A wiring box on a robot arm's turntable needs a top that also grips the cables, so that no pull reaches the plugs inside. The box is 61 × 40 mm, with 2 mm sides and 8 mm ends, and stands between plates 40.8 mm apart. From the middle of its top edge, x runs forward. Half-round cable ways lie in the ends: at the front for four looms at y = ±10 and ±16, and for 3.5 mm lead bundles at y = ±4.5; at the rear for one more loom at y = −10. The looms are 4 mm thick and wear rubber sleeves of 5.5 mm; the box's ways for them are cut to 5.1 mm. Pilot holes of 2.3 mm lie at x = ±26.5, y = 0. The arm works outdoors, and 20 are made a year.

Seven half-round ways in two sizes would be slow to mill and don't pay for a mould at 20 a year. Printed in PA12 powder they cost nothing extra, and the nylon stands outdoor use.

The lid is 61 × 40 mm and 5 mm thick, and its ends mirror the box's but for the depth of two ways. Loom ways of 5.1 mm squeeze the 5.5 mm sleeves, which grips each loom without cutting it. In half-round ways of 3.5 mm, the lead bundles' own size, nothing would squeeze them, and a pull on them could reach their plugs. So the lid's two ways for them are 0.4 mm shallower, 1.35 mm deep instead of 1.75 mm, which squeezes them by as much as the sleeves. The ends stay solid over 8 mm, so every loom is held along that length, with about 2.4 mm of nylon above the larger ways.

Between the ends a pocket 3 mm deep gives the cables room to bend down to their plugs, and leaves a 2 mm roof. Two 3.2 mm holes at x = ±26.5 take tapping screws. They sit in the clamping ends, where the force is needed.

The part in build123d (millimetres):

```python
"""Junction lid. It clamps every loom in its way.
x = 0 is the turntable's axis, 61.5 in front of the lid's middle; z = 0 is the joint with the box."""

from build123d import *

RING_LEADS = 3.5
LEAD_SQUEEZE = 0.4  # the lid's ways for the lead bundles are so much shallower than the box's
WAY = 5.1
BOX_FRONT = -31
BOX_REAR = -92
BOX_W = 40
BOX_WALL = 2
BOX_END = 8
LID_T = 5
LID_HOLE = 3.2
JUNCTION = {"wrist": (-58.5, 2.8, 4.5), "arm": (-58.5, -2.8, -4.5), "pitch": (-58.5, 8.4, 10), "elbow": (-53, -8.4, -10),
            "roll": (-58.5, 14, 16), "gripper": (-58.5, -14, -16), "shoulder": (-68, -8.4, -10)}  # a socket's x and y, and its way's y


def facing(at, way, x_way=None):
    """A place whose z looks along way."""
    return Plane(origin=at, x_dir=x_way, z_dir=way).location


CUT = Mode.SUBTRACT
BOX_X, BOX_L = (BOX_FRONT + BOX_REAR) / 2, BOX_FRONT - BOX_REAR
BOX_WAYS = {name: (BOX_REAR + BOX_END / 2 if name == "shoulder" else BOX_FRONT - BOX_END / 2, y) for name, (_, _, y) in JUNCTION.items()}
RING_SOCKETS = ("wrist", "arm")
LID_HOLES = [(BOX_X + s * (BOX_L - BOX_END) / 2, 0) for s in (-1, 1)]


def box_half(high, way, squeeze=0):
    """A shell that is open at z = 0 and lies toward way. Its thick ends hold half of each way,
    less squeeze in the depth of those for the lead bundles."""
    with BuildPart() as half:
        with BuildSketch():
            with Locations((BOX_X, 0)):
                RectangleRounded(BOX_L, BOX_W, 1)
        extrude(amount=way * high)
        with BuildSketch():
            with Locations((BOX_X, 0)):
                Rectangle(BOX_L - 2 * BOX_END, BOX_W - 2 * BOX_WALL)
        extrude(amount=way * (high - BOX_WALL), mode=CUT)
        for name, (x, y) in BOX_WAYS.items():
            with Locations(facing((x, y, -way * squeeze if name in RING_SOCKETS else 0), (1, 0, 0))):
                Cylinder((RING_LEADS if name in RING_SOCKETS else WAY) / 2, BOX_END, mode=CUT)
    return half.part


with BuildPart() as lid:
    add(box_half(LID_T, 1, LEAD_SQUEEZE))
    with Locations(*LID_HOLES):
        Hole(LID_HOLE / 2)

result = lid.part
```
